- Carries the two unpowered front wheels of a small classroom racer and turns with them.
- Datum: the car's centre plane. Two bushes with hexagon bores, 5.1 across flats, support the shaft; each reaches from 47.7 to 63 mm out on its side.
- Wheels at 14.2 mm on one side and 15.8 mm on the other, with spacers between, all with the same 5.1 mm hexagon bore.
- Three collars of 5.9 mm bore are clamped on it anywhere by M3 set screws, and pupils move them.
- Load: 9 N at rest on both wheels together; take 45 N for bumps.
- Pupils thread the parts on by hand, from both ends.
- Dry indoor air and damp hands. 3,000 a year.

Bushes, wheels and spacers all have a 5.1 mm hexagon bore, so drawn 5 mm hexagon bar fits as it comes and needs only sawing, facing and chamfering. Type 303 stainless machines well and needs no plating, which the set screws would scratch through.

Bumps put 22.5 N on each wheel, about 41 mm from the middle of a bush: 22.5 x 41 = 920 N mm. The hexagon's section modulus is about 13 mm³, so the stress is 71 MPa, well below yield.

The bushes end 126 mm apart. I make the shaft 135 mm long, so 4.5 mm stands out at each side and the bores stay filled when the axle floats. Both ends have their corners turned back by 0.5 mm, so that bushes and wheels start easily and no sharp point meets a hand.

CAD program (build123d, mm):

```python
"""Front shaft, along z from one end; the car's centre plane is at z = 67.5."""

from math import sqrt
from build123d import *

HEX = 5
SHAFT_CHAMFER = 0.5
FRONT_SHAFT_L = 135


def hexagon(across_flats, turn=0, corner=0):
    with BuildSketch() as shape:
        RegularPolygon(across_flats / 2, 6, major_radius=False, rotation=turn)
        if corner:
            fillet(shape.vertices(), corner)
    return shape.sketch


def section(*points):
    """A half section (r, z), to be revolved about z."""
    with BuildSketch(Plane.XZ) as shape:
        with BuildLine():
            Polyline(*points, close=True)
        make_face()
    return shape.sketch


length = FRONT_SHAFT_L

corner, face = HEX / sqrt(3) + 0.1, HEX / sqrt(3) - SHAFT_CHAMFER
with BuildPart() as shaft:
    extrude(hexagon(HEX, 30), length)
    revolve(section((0, 0), (face, 0), (corner, corner - face), (corner, length - corner + face), (face, length), (0, length)), Axis.Z, mode=Mode.INTERSECT)

result = shaft.part
```
